- Side plate of the hand and solenoid lever in a transfer switch. It alone passes the lever's torque to the contact shaft.
- Heights are from the shaft's axis, along the lever.
- The shaft is hexagonal, 8 mm across flats. It enters from one side and must not stand out on the other, where a 14 mm toggle spring runs in a gap of 14.5 mm.
- The spring hangs on a 5 mm pin at height 44 and pulls with up to 348 N, half of it on this plate.
- A block for the loose handle, 9 mm wide, lies against the spring's side of the plate from height 50 to 64.
- Worst load: contacts stuck, and a hand pushing the handle sideways with 100 N at height 140. That is 14 N m at the shaft.
- The lever swings 22° each way. Coil frames stand 28.5 mm to either side of the shaft, up to 43 mm above it.
- For 3,000 switches a year, one in each.

With the contacts stuck, the whole 14 N m ends in this plate's hub, so the shaft is held by shape: a broached hexagon, 8.1 mm across flats, with 0.05 mm a side for braze. The hub round it is 18 mm across. The shaft can end flush in the plate, which keeps the spring's gap free.

The plate is 3 mm thick. It is 14 mm wide up to height 26 and tapers to 9 mm at height 50, the width of the handle's block, as the bending falls off toward the hand. The narrowest section, just below the block, sees 100 x (140 - 50) = 9,000 N mm on 3 x 9² / 6 = 40.5 mm³, or 222 MPa. 42CrMo4 bears that even after the heat of brazing. At full swing the tapered edge stays 6 mm from the coil frame.

The plate ends at height 59, so 9 mm of it overlaps the block. The outline is laser cut, and the 5.1 mm pin hole is drilled.

The model, in CadQuery:

```python
"""Inner cheek. The side of the lever that is brazed to the shaft."""

import math

import cadquery as cq

SHAFT_AF = 8
BRAZE_GAP = 0.1
DRIVE_R = 22
CHEEK_T = 3
CHEEK_L = 59
CHEEK_HEX = SHAFT_AF + BRAZE_GAP
CHEEK_W, CHEEK_HUB_D, CHEEK_KNEE = 14, 18, DRIVE_R + 4
SOCKET_T = 9
SOCKET_Z = (50, 64)
SPRING_PIN_R = 44
SPRING_PIN_D = 5


def lever_cheek():
    right = [
        (CHEEK_W / 2, 0),
        (CHEEK_W / 2, CHEEK_KNEE),
        (SOCKET_T / 2, SOCKET_Z[0]),
        (SOCKET_T / 2, CHEEK_L),
    ]
    left = [(-y, z) for y, z in reversed(right)]
    hub = cq.Workplane("YZ").circle(CHEEK_HUB_D / 2).extrude(CHEEK_T)
    spring_pin = (
        cq.Workplane("YZ")
        .center(0, SPRING_PIN_R)
        .circle((SPRING_PIN_D + BRAZE_GAP) / 2)
        .extrude(CHEEK_T)
    )
    return (
        cq.Workplane("YZ")
        .polyline(right + left)
        .close()
        .extrude(CHEEK_T)
        .edges("|X and >Z")
        .fillet(1)
        .union(hub)
        .cut(spring_pin)
    )


shaft_hex = (
    cq.Workplane("YZ")
    .polygon(6, CHEEK_HEX / math.cos(math.pi / 6))
    .extrude(CHEEK_T)
)

result = lever_cheek().cut(shaft_hex)
```
